A tracked classroom robot carries its battery low down between two side walls. This part is the shelf. The pack measures 105 × 34 × 24 mm, weighs 0.2 kg, lies flat with its length across the robot, and is held by straps.

Requirements, with x rearward and y sideways from midway between the shelf's two supports:

- It rests on two supports, one at each side, whose flat tops reach from y ±30 to ±55. Beyond that a bend rises.
- The supports have M3 threads at x −16.5, y ±35 and ±49, and at x 16.5, y ±49.
- Cap screw heads are 5.5 mm across; countersunk heads are 6 mm.
- The pack must lie flat, clear of all screw heads.
- The shelf also ties the two side walls together.
- Dry rooms, 1,000 a year.

The load is only 2 N, so the pack's seat and the screws decide the shape. A flat 2 mm sheet of 5052 aluminium is enough, laser cut with no fold.

The four front screws have ordinary cap heads, which end at x −13.75. A 34 mm pack behind them reaches x 20.25, so the rear edge is at 21. The two rear screws then lie under the pack. Their holes are opened to 3.7 mm and countersunk to 6.4 mm, which sinks the 6 mm heads. The cone is 1.35 mm deep and leaves 0.65 mm of straight hole.

The ends stop at y ±54.5, half a millimetre before the supports begin to bend upward. Two windows, 22 × 26 mm with 4 mm corners, save weight. The straps go round pack and shelf together, between the supports. The front edge has a 6 mm notch, and five spare M3 clearance holes are cut in the same pass.

CAD program (CadQuery, mm):

```python
"""Battery bracket."""

import cadquery as cq

SHEET = 2
M3_CLEAR = 3.4
SHELF_FRONT, SHELF_BACK = -23.5, 21  # x of the front and rear edges
SHELF_HALF = 54.5
SHELF_NOTCH = (6, 13)  # depth, half width
SHELF_WINDOW = (1, 25, 22, 26)  # x, y, length, width
SHELF_SPARE_HOLES = [(-9, 0), (-6.5, 42), (10, 42)]
SHELF_SCREW_X = 16.5
SHELF_SCREW_YS = (35, 49)
FLUSH_HOLE, COUNTERSINK = 3.7, 6.4


def both_sides(x, y):
    return [(x, y), (x, -y)]


def shelf_screw_places():
    return [place for y in SHELF_SCREW_YS for place in both_sides(-SHELF_SCREW_X, y)]


def flush_screw_places():
    return both_sides(SHELF_SCREW_X, SHELF_SCREW_YS[1])


def shelf_plate():
    depth, half = SHELF_NOTCH
    edge = [(SHELF_FRONT + depth, half - 1), (SHELF_FRONT, half + 1), (SHELF_FRONT, SHELF_HALF), (SHELF_BACK, SHELF_HALF)]
    windows = (
        cq.Workplane("XY")
        .pushPoints(both_sides(*SHELF_WINDOW[:2]))
        .rect(*SHELF_WINDOW[2:])
        .extrude(SHEET)
        .edges("|Z")
        .fillet(4)
    )
    spare_holes = sorted({p for x, y in SHELF_SPARE_HOLES for p in both_sides(x, y)})
    return (
        cq.Workplane("XY")
        .polyline([(x, -y) for x, y in edge] + edge[::-1])
        .close()
        .extrude(SHEET)
        .edges("|Z exc (<Y or >Y)")  # notch corners
        .fillet(1.5)
        .edges("|Z and (<Y or >Y)")  # outer corners
        .fillet(2)
        .cut(windows)
        .faces(">Z")
        .workplane(origin=(0, 0, SHEET))
        .pushPoints(shelf_screw_places() + spare_holes)
        .hole(M3_CLEAR)
    )


bracket = (
    shelf_plate()
    .faces(">Z")
    .workplane(origin=(0, 0, SHEET))
    .pushPoints(flush_screw_places())
    .cskHole(FLUSH_HOLE, COUNTERSINK, 90)
)

result = bracket
```
